- Closes the two open sides of a small sheet metal box, in which a water pump hangs from the roof.
- Datum: the floor under the box, at the box's middle; x right, y back.
- The box is a hood, 82 mm long in x and open at both of those ends. Inside it is 70 mm from front to back and 83 mm high, and the bends along its roof have an inside radius of 2 mm. It is lowered over this part afterwards.
- The floor has two M4 threads at x ±22, y 0.
- The pump takes up x -6 to 32, y -6 to 32, from 28 mm above the floor upward.
- A hose and a lead enter at the left, through a grommet for a 20 mm hole in 2 mm sheet, centred at y 12 and 30 mm up.
- No load but the pump's hum. Damp air. 40 units a year.

Two separate lids would each need fixings of their own. One U-shaped piece closes both sides and needs only two screws: its floor lies under the pump, and its legs stand up in the openings.

It is folded from 2 mm aluminium sheet, which suits the grommet, and anodised against damp. Over the legs it measures 82 mm, so they finish flush with the ends of the hood. It is 69.6 mm wide and 82.8 mm high, which leaves 0.2 mm to the hood at front, back and top. Chamfers of 2 mm on the legs' upper corners clear the bends along the hood's roof, which square corners would foul, and help the hood over the legs.

The bends have an inside radius of 2 mm. The legs are as long as the floor is wide, so the second bend needs a gooseneck punch.

Two 4.5 mm holes in the floor take the M4 screws, which are tightened before the hood goes on. The left leg has the 20 mm hole for the grommet.

The model, in CadQuery:

```python
"""Pump box ends. Stands inside the pump box, and closes its two sides."""

import cadquery as cq

FLOOR = 50
PANEL_T = 2
PUMP_TOP = 135
PUMP_HALF, PUMP_END_FEET, PUMP_GROMMET = 41, [(-22, 0), (22, 0)], (12, 30)
M4_CLEARANCE = 4.5

t, top, depth = PANEL_T, PUMP_TOP - FLOOR - PANEL_T - 0.2, 2 * 34.8

# Sheet t thick, bent to an inside radius of t
inside = (
    cq.Workplane("XY", origin=(0, 0, t))
    .box(2 * (PUMP_HALF - t), depth, top, centered=(True, True, False))
    .edges("|Y and <Z")
    .fillet(t)
)
part = (
    cq.Workplane("XY")
    .box(2 * PUMP_HALF, depth, top, centered=(True, True, False))
    .edges("|Y and <Z")
    .fillet(2 * t)
    .cut(inside)
)
part = part.edges("|X and >Z").chamfer(2)

feet = cq.Workplane("XY").pushPoints(PUMP_END_FEET).circle(M4_CLEARANCE / 2).extrude(t)
grommet = (
    cq.Workplane("YZ", origin=(-PUMP_HALF, 0, 0))
    .pushPoints([PUMP_GROMMET])
    .circle(20 / 2)
    .extrude(t)
)

result = part.cut(feet).cut(grommet)
```
